At each end of the gantry a cross tie holds the two beams apart. I need the piece on the beam that the tie bolts to: four per gantry, 48 a year.

Datum is the middle of the tie's end plate, 10 mm above the beam's mid-height. That plate is 220 wide, 240 high and 15 thick. It has 17.5 mm holes for M16 x 35 bolts, 165 apart across and 170 apart in height. One end of the tie also gets a 2 mm shim. The beam is a closed box with an 8 mm wall, and its side is flat for 134 mm above and below mid-height. There is up to 30 mm between beam and end plate. Skidding wheels put 3.3 kN through the tie and 4.5 kN m on the joint, about a horizontal axis along the beam.

An 8 mm wall holds only four turns of an M16 thread, and no nut can be reached inside a closed box. So the threads go into a separate S235 plate that is welded to the beam.

It has the end plate's outline, 220 x 240 mm, which leaves 4 mm of the beam's flat above it. The four M16 threads match the 165 x 170 pattern. The moment pulls 4.5/0.17/2 = 13 kN on each upper or lower bolt, which is light for M16.

Thickness follows from the bolts. After the 15 mm end plate they reach 20 mm in, or 18 at the shimmed end. At 25 mm thick, they never bottom on the beam.

The outline is laser-cut with 8 mm corners. The holes are drilled and tapped in a jig, so that every tie fits every beam.

CAD program (CadQuery, mm):

```python
"""Tie pad."""

import cadquery as cq

TIE_PLATE = (220, 240)
TIE_BOLTS = (165, 170)
TIE_PAD_T = 25


def plate(w, h, t, r=5):
    return cq.Workplane("XY").rect(w, h).extrude(t).edges("|Z").fillet(r)


result = (
    plate(*TIE_PLATE, TIE_PAD_T, 8)
    .faces(">Z")
    .workplane(origin=(0, 0, TIE_PAD_T))
    .rarray(*TIE_BOLTS, 2, 2)
    .hole(16)
)
```
